Three cross members tie the top rails of a small vehicle's locker body together and carry its roof deck. Heights are from the top of the rails, widths from the centre line.

- The rails are welded aluminium tubes, 20 mm wide, from 349 to 369 mm on each side. The member is welded on top of them.
- The deck's flat underside lies at 30 mm. One rivet of 4 mm holds it at 130 mm on each side.
- A formed plastic shoulder leans in over each end. Its inner surface is at 372 mm beside the rails, and at the tightest place at 362 mm at a height of 19 mm and 357 mm at 30 mm. It must not be touched.
- The load is only the deck and a light roof, but the member keeps the frame square on rough paths.
- 300 a year.

Rails and deck leave exactly 30 mm, so I use a box tube 20 mm wide, 30 mm high and 2 mm thick. It matches the rails' width and welds to them in the same alloy family. A hollow section also resists the racking that a flat strip would not.

The ends need thought. The foot reaches out to 365.5 mm, nearly across the rail, and leaves 3.5 mm of the rail's top for a weld. Cut square there, the top corner would run into the shoulder, which comes in to 357 mm. A bevel of 35° brings that corner back to 344.5 mm and clears the skin over the whole height.

The tube is sawn to length with both bevels. The two 4.1 mm rivet holes go through the upper wall only, and are drilled from a template after the frame is welded, when its distortion has happened.

The model, in CadQuery:

```python
"""Roof bow. It lies along x, with x = 0 on the centre line; z = 0 is half its height, 15 mm above the top of the rails."""

import math
import cadquery as cq

SIDE_X = 375
TUBE_WALL = 2
BAR = 20
BOW_H = 30
BOW_HOLE_X = 130
BOW_X = 355
BOW_MITRE = 35
RIVET_HOLE = 4.1

tube = (
    cq.Workplane("XY")
    .box(2 * SIDE_X, BAR, BOW_H)
    .edges("|X")
    .fillet(TUBE_WALL)
    .cut(cq.Workplane("XY").box(2 * SIDE_X, BAR - 2 * TUBE_WALL, BOW_H - 2 * TUBE_WALL))
)

# Mitred ends, longer at the bottom
run = BOW_H * math.tan(math.radians(BOW_MITRE))
mitres = (
    cq.Workplane("XZ")
    .polyline([
        (-BOW_X - run, -BOW_H),
        (BOW_X + run, -BOW_H),
        (BOW_X - run, BOW_H),
        (-BOW_X + run, BOW_H),
    ])
    .close()
    .extrude(BAR, both=True)
)
tube = tube.intersect(mitres)

# Rivet holes, through the top wall only
holes = (
    cq.Workplane("XY")
    .pushPoints([(-BOW_HOLE_X, 0), (BOW_HOLE_X, 0)])
    .circle(RIVET_HOLE / 2)
    .extrude(BOW_H)
)

result = tube.cut(holes)
```
